- Holds bearings, gear and motor of the drive that turns a humanoid robot's leg at the hip. 1,000 a year, two per robot.
- Datum: drive axis; z = 0 is the face against the hip cup, output upward.
- Hip cup: 5 mm wall with a 62 mm bore and six countersunk M4 holes on 75 mm, the first at 30°. Behind the wall the drive stands in an 86.2 mm bore.
- Two crossed-roller bearings, each 65 mm outside and 10 wide, start at z = -2. A 50 mm output flange turns in front, with a seal 57 mm outside and 3 wide.
- Ring gear, 75.96 mm outside, clamps the bearings from behind. On 71 mm it has twelve M3 threads, 6° either side of each 60°, and four 3 mm pegs from 15°.
- Stator, 75.94 mm outside, is bonded in at z = -57 to -71. The rear shield seats at z = -77; four M2.5 screws on 81 mm, the first at 45°, hold it.
- Peak torque 155 N m; the leg tilts the bearings with 320 N m.

The housing is a stepped tube, so it is turned from 6061-T6, then drilled and anodised. The 65 mm bearing seat and the 76 mm bore for gear and motor both open to the rear. They can be bored in one setting, which keeps motor and output in line.

The outside is 86 mm, 0.1 mm clear of the cup all round. That leaves a 5 mm wall, with 1.25 mm of metal on each side of the M2.5 threads.

The bearings stop against a lip in front. Their seat is 19.7 mm deep for 20 mm of bearing, so the ring gear presses on the outer rings and not on the housing. Twelve M3 at 2.6 kN give 31 kN. On a mean radius of 30.6 mm the rings stay shut up to 31.2 × 30.6 / 2 = 477 N m, against 320.

A 2.5 mm high spigot centres the housing in the cup and also holds the seal. The screws to the ring gear are countersunk, so the cup's wall lies flat over them.

CAD program (build123d, mm):

```python
"""Yaw drive housing."""

import math
from collections import namedtuple
from dataclasses import dataclass, replace
from build123d import *

WAY = {"x": Vector(1, 0, 0), "y": Vector(0, 1, 0), "z": Vector(0, 0, 1)}
X, Y, Z = WAY.values()
SKETCH_PLANE = {"x": Plane.YZ, "y": Plane.XZ, "z": Plane.XY}
LEAD = 0.5  # lead-in chamfer of seats, spigots and pins


def polar(radius, angle, about=(0, 0)):
    return about[0] + radius * math.cos(math.radians(angle)), about[1] + radius * math.sin(math.radians(angle))


def facing(at, way, x_dir=None):
    """A place whose z axis points along way."""
    return Location(Plane(at, x_dir=x_dir, z_dir=way))


def closed(arcs):
    """The face inside arcs (start, middle, end) and corners, joined by straight lines."""
    edges = [Edge.make_three_point_arc(*arc) for arc in arcs if len(arc) == 3]
    edges += [Edge.make_line(a[-1], b[0]) for a, b in zip(arcs, arcs[1:] + arcs[:1]) if (a[-1] - b[0]).length > 1e-6]
    return Face(Wire(edges))


def outline(*corners):
    """A sketch through corners (u, v) or (u, v, radius)."""
    points, arcs = [Vector(*c[:2]) for c in corners], []
    for k, (corner, p) in enumerate(zip(corners, points)):
        if len(corner) == 2:
            arcs.append([p])
            continue
        a, b = (points[k - 1] - p).normalized(), (points[(k + 1) % len(points)] - p).normalized()
        half, r = math.radians(a.get_angle(b)) / 2, corner[2]
        arcs.append([p + a * (r / math.tan(half)), p + (a + b).normalized() * (r / math.sin(half) - r), p + b * (r / math.tan(half))])
    return closed(arcs)


def disc(d, at=(0, 0)):
    return Face(Wire.make_circle(d / 2, Plane(origin=(*at, 0))))


def laid(axis, level, sketch):
    """The sketch square to an axis: its (u, v) are (y, z), (x, z) or (x, y)."""
    return sketch.moved(Pos(WAY[axis] * level) * Location(SKETCH_PLANE[axis]))


def pad(axis, start, end, *sketches, mode=Mode.ADD):
    extrude([laid(axis, start, s) for s in sketches], end - start, dir=WAY[axis], mode=mode)


def pocket(axis, start, end, *sketches):
    pad(axis, start, end, *sketches, mode=Mode.SUBTRACT)


def half_section(profile):
    return laid("y", 0, outline(*[(d / 2, *rest) for d, *rest in profile]))


def turn(*profile, mode=Mode.ADD):
    """Revolves a profile of (diameter, z) about the z axis."""
    revolve(half_section(profile), Axis.Z, mode=mode)


def drill(places, *steps):
    """A hole of steps (diameter, z) at each place."""
    profile = [(0, steps[0][1]), *steps, *([(0, steps[-1][1])] if steps[-1][0] else [])]
    tool = Solid.revolve(half_section(profile), 360, Axis.Z)
    with Locations(*places):
        add(tool, mode=Mode.SUBTRACT)


PITCH = {2: 0.4, 2.5: 0.45, 3: 0.5, 4: 0.7, 5: 0.8, 6: 1, 8: 1.25}  # ISO 261
CLEARANCE = {2: 2.4, 2.2: 2.6, 2.5: 2.9, 2.9: 3.4, 3: 3.4, 4: 4.5, 5: 5.5, 6: 6.6, 8: 9}  # ISO 273
CAP_HEAD = {2: 3.8, 2.2: 4.2, 2.5: 4.5, 2.9: 5.5, 3: 5.5, 4: 7, 5: 8.5, 6: 10, 8: 13}  # ISO 4762
SUNK_HEAD = 2.24  # ISO 10642, in diameters
DRILL_POINT = math.tan(math.radians(20)) / 2


class Screws(namedtuple("Screws", "kind d length grip seats")):
    """A set of like screws. Each seat lies under a head, with z pointing out; the thread begins at grip below it."""

    def at(self, place):
        return self._replace(seats=[place * s for s in self.seats])

    def sided(self, side):
        """The same, or their mirror image."""
        flip = lambda v: Vector(v.X, side * v.Y, v.Z)
        return self._replace(seats=[facing(flip(s.position), flip(Plane(s).z_dir)) for s in self.seats])

    @property
    def depth(self):
        return self.length + math.ceil(3 * PITCH[self.d]) / 2

    def threads(self):
        ends = [[tuple((s * Pos(0, 0, -z)).position) for z in (self.grip, self.depth)] for s in self.seats]
        return [{"male": False, "d": self.d, "pitch": PITCH[self.d], "from": a, "to": b} for a, b in ends]


def screws(kind, d, length, grip, way, points):
    return Screws(kind, d, length, grip, [facing(p, way) for p in points])


def circle_of(count, diameter, z, first=None):
    first = 180 / count if first is None else first
    return [(*polar(diameter / 2, first + 360 * k / count), z) for k in range(count)]


def clear(s, sunk=0):
    """Clearance holes: countersunk to suit, or counterbored so deep."""
    d = CLEARANCE[s.d]
    if s.kind == "Countersunk":
        mouth = round(SUNK_HEAD * s.d + 0.04, 2)
        drill(s.seats, (mouth, 0), (d, (d - mouth) / 2), (d, -s.grip))
    else:
        head = [(CAP_HEAD[s.d] + 0.6, z) for z in (sunk, 0)] if sunk else []
        drill(s.seats, *head, (d, 0), (d, -s.grip))


def tap(s, through=0):
    """Tapped holes: blind, with the core hole running on, or through a wall so thick."""
    core, end = s.d - PITCH[s.d], s.depth + 2 * PITCH[s.d]
    if through:
        drill(s.seats, (s.d, -s.grip), (s.d, -s.grip - through))
    else:
        drill(s.seats, (s.d, -s.grip), (s.d, -s.depth), (core, -s.depth), (core, -end), (0, -end - DRILL_POINT * core))


WEB = 2
SPIGOT_HIGH = 2.5
SEAL_WIDE = 3
END_ROOM = 5
SHIELD_WEB = 1
BOARD_GAP = 3
BOARD_T = 1.6
CAP_TOP = 1.5
TUBE_D = 10
ROTOR_BEARING = (15, 24, 5)  # 6802
PHASE_PITCH = 5
SLIP = 0.04
PIN_GRIP = 0.02  # holes for ISO 2338 m6 pins are reamed so much under size
NIP = 0.15  # for each output bearing, which may be 0.075 narrow: ring gear and carrier stop so far short, and their screws clamp its rings
CARRIER_RIM, STAGE_GAP = 1.5, 2
DRIVE_LID = (83, 1.5, 77)  # diameter, thickness, screws' circle


@dataclass(frozen=True)
class Drive:
    name: str
    od: float
    motor: tuple  # stator outside, stack, air gap, rotor bore
    bearing: tuple  # crossed rollers: bore, outside, width
    abutment: float  # the bore of what bears on their outer ring
    annulus: float  # the ring gear's pitch circle
    stages: tuple  # from the motor on: the sun's pitch circle, face width
    torque: tuple  # at the output: rated, peak
    flange: float
    seal: float
    spigot: float
    plate: float  # the link's wall that it bolts to
    pilot: float  # how deep the flange sits in the next link
    mount: tuple  # count, thread, circle, length
    output: tuple  # thread, circle, engagement, dowel
    carrier: tuple  # thread, circle, length, peg
    gear: tuple  # screws of the ring gear: kind, thread and peg, circle, length
    cap_thread: float
    board: float
    ears: float  # the circle of the board's screws
    phase_r: float
    plug_room: float
    mouths: tuple  # x of the outward and of the inward sockets' mouths, y of the outward ones, half width of their window
    rows: int = 1  # output bearings, side by side
    rim: float = CARRIER_RIM  # of carrier and ring gear, behind them

    @property
    def ratio(self):
        return round(math.prod(1 + self.annulus / sun for sun, _ in self.stages), 1)

    @property
    def stand(self):
        return self.plate + 1 + self.pilot

    @property
    def mouth(self):
        return TUBE_D + (1 if self.flange < 40 else 4)

    @property
    def dowel_seat(self):
        """The smallest dowel is a grooved pin, which grips in a plain hole."""
        return self.output[3] - PIN_GRIP * (self.output[3] > 2)

    @property
    def gear_front(self):
        return -WEB - self.rows * self.bearing[2]

    @property
    def carrier_front(self):
        """The carrier's spigot reaches into the bearing."""
        return self.gear_front + self.carrier[0] + 1 - CARRIER_RIM

    @property
    def carrier_thick(self):
        return self.carrier_front - self.gear_front + self.rim

    @property
    def gear_back(self):
        return self.gear_front - self.rim + CARRIER_RIM - STAGE_GAP - sum(wide + STAGE_GAP for _, wide in self.stages)

    @property
    def stack_front(self):
        return self.gear_back - END_ROOM

    @property
    def hub_front(self):
        """Where the magnets' bore has room for it, the front bearing lies within them."""
        return self.stack_front - 5 * (self.motor[3] > ROTOR_BEARING[1] + 6)

    @property
    def sun_ends(self):
        return self.hub_front + 1 + ROTOR_BEARING[2], self.gear_back + STAGE_GAP + self.stages[0][1]

    @property
    def stack_back(self):
        return self.stack_front - self.motor[1]

    @property
    def back(self):
        return self.stack_back - END_ROOM - 1

    @property
    def board_z(self):
        return self.back - SHIELD_WEB - BOARD_GAP

    @property
    def end(self):
        return self.board_z - BOARD_T - self.plug_room - CAP_TOP

    def mount_screws(self):
        count, d, circle, length = self.mount
        return screws("Countersunk", d, length, self.plate, Z, circle_of(count, circle, self.plate))

    def output_screws(self, kind="Cap", grip=0):
        """With two bearings they go on through the flange into the steel carrier."""
        d, circle, engaged, _ = self.output
        clamped = grip + (self.stand - self.carrier_front) * (self.rows > 1)
        length = max(n for n in (5, 6, 7, 8, 9, 10, 12, 16, 20, 32, 45) if n <= clamped + engaged and (n % 2 == 0 or n > 40 or not grip))
        return screws(kind, d, length, clamped, Z, circle_of(6, circle, self.stand + grip))

    def carrier_screws(self):
        d, circle, length, _ = self.carrier
        grip = length + 0.5 - self.carrier_thick
        return screws("Cap", d, length, grip, Z, circle_of(3, circle, self.carrier_front + grip))

    def into_carrier(self):
        return [self.carrier_screws(), self.output_screws()][:self.rows]

    def pegs(self):
        return circle_of(3, self.carrier[1], self.carrier_front, 0)

    def gear_screws(self):
        """Between the mounting screws; the link covers their heads."""
        kind, d, circle, length = self.gear
        sunk, angles = d * (kind == "Cap"), (-6, 6) if self.rows > 1 else (0,)
        return screws(kind, d, length, -self.gear_front - sunk, Z, [p for a in angles for p in circle_of(self.mount[0], circle, -sunk, a)])

    def gear_pegs(self):
        return [p[:2] for p in circle_of(4, self.gear[2], 0, 90 / self.mount[0])]

    def cap_screws(self):
        return screws("Cap", self.cap_thread, 12, 7, -Z, circle_of(4, (self.od + self.motor[0]) / 2, self.back - 7))

    def board_screws(self):
        """The first lies beside the phase pins."""
        return screws("Cap", 2, 5, BOARD_T, -Z, circle_of(3, self.ears, self.board_z - BOARD_T, 90))

    def lid_screws(self):
        _, t, circle = DRIVE_LID
        return screws("Countersunk", 2, 6, t, Z, circle_of(3, circle, t)).at(self.lid())

    def lid(self):
        return facing(Z * self.end, -Z, X)

    def dowel(self):
        return Pos(self.output[1] / 2, 0, self.stand)

    def sockets(self):
        outward, inward, y, _ = self.mouths
        return [(outward, y), (inward, 0), (outward, -y)] if y else [(outward, 0), (inward, 0)]

    def phase_pins(self):
        return [(k * PHASE_PITCH, self.phase_r) for k in (-1, 0, 1)]


MID = Drive("Mid", 86, (76, 14, 56, 44), (40, 65, 10), 57.5, 64, ((18, 3.5), (15, 8.5)), (29, 80), 50, 57, 62, 5, 1.5,
            (6, 4, 75, 12), (5, 32, 8, 4), (4, 24, 12, 6), ("Countersunk", 3, 71, 20), 2.5, 74, 78, 31, 8.8, (26, -20, 7.5, 13))
HIP = replace(MID, name="Hip", stages=((20, 3), (29, 5), (25, 12)), torque=(55, 155))
YAW = replace(HIP, name="Yaw", rows=2, rim=3.5, output=(5, 32, 6.5, 4), carrier=(4, 24, 20, 6), gear=("Countersunk", 3, 71, 30))
ARM = Drive("Arm", 60, (50, 14, 34, 26), (25, 41, 8), 37, 39, ((18, 3), (16, 2), (17, 5)), (14, 40), 34, 39, 42, 4, 2,
            (6, 3, 51, 10), (3, 29, 6, 2), (3, 18, 12, 4), ("Cap", 2, 46.5, 12), 2.5, 51, 53, 21, 7.3, (19, -11, 0, 8))
HIP_GROOVE = (-43, 2, 0.5)  # round the roll drive's housing: level, width, depth
STAY_AT, STAY_THREAD = facing((ARM.od / 2, 0, -44), X), 3  # where a twist drive is screwed to the cheek beside it, which it stiffens
d = YAW

bore, step = d.motor[0], d.gear_front + d.rows * NIP
with BuildPart() as housing:
    turn((d.seal + 1, SPIGOT_HIGH), (d.spigot - 1, SPIGOT_HIGH), (d.spigot - SLIP, SPIGOT_HIGH - LEAD), (d.spigot - SLIP, 0), (d.od - 1, 0),
         (d.od, -LEAD), (d.od, d.back + LEAD), (d.od - 1, d.back), (bore + 1, d.back), (bore, d.back + LEAD), (bore, step),
         (d.bearing[1] + 1, step), (d.bearing[1], step + LEAD), (d.bearing[1], -WEB), (d.abutment, -WEB), (d.abutment, LEAD - WEB),
         (d.flange + 2, LEAD - WEB), (d.flange + 2, SPIGOT_HIGH - SEAL_WIDE), (d.seal, SPIGOT_HIGH - SEAL_WIDE), (d.seal, SPIGOT_HIGH - LEAD))
    tap(d.mount_screws())
    tap(d.cap_screws())
    clear(d.gear_screws(), d.gear[1])
    pocket("z", step, 0, *[disc(d.gear[1], p) for p in d.gear_pegs()])
    if d is ARM:
        drill([STAY_AT], (STAY_THREAD, 0), (STAY_THREAD, -6))
    if d is HIP:
        z, wide, deep = HIP_GROOVE
        pocket("z", z - wide, z, disc(d.od + 1) - disc(d.od - 2 * deep))

result = housing.part
```
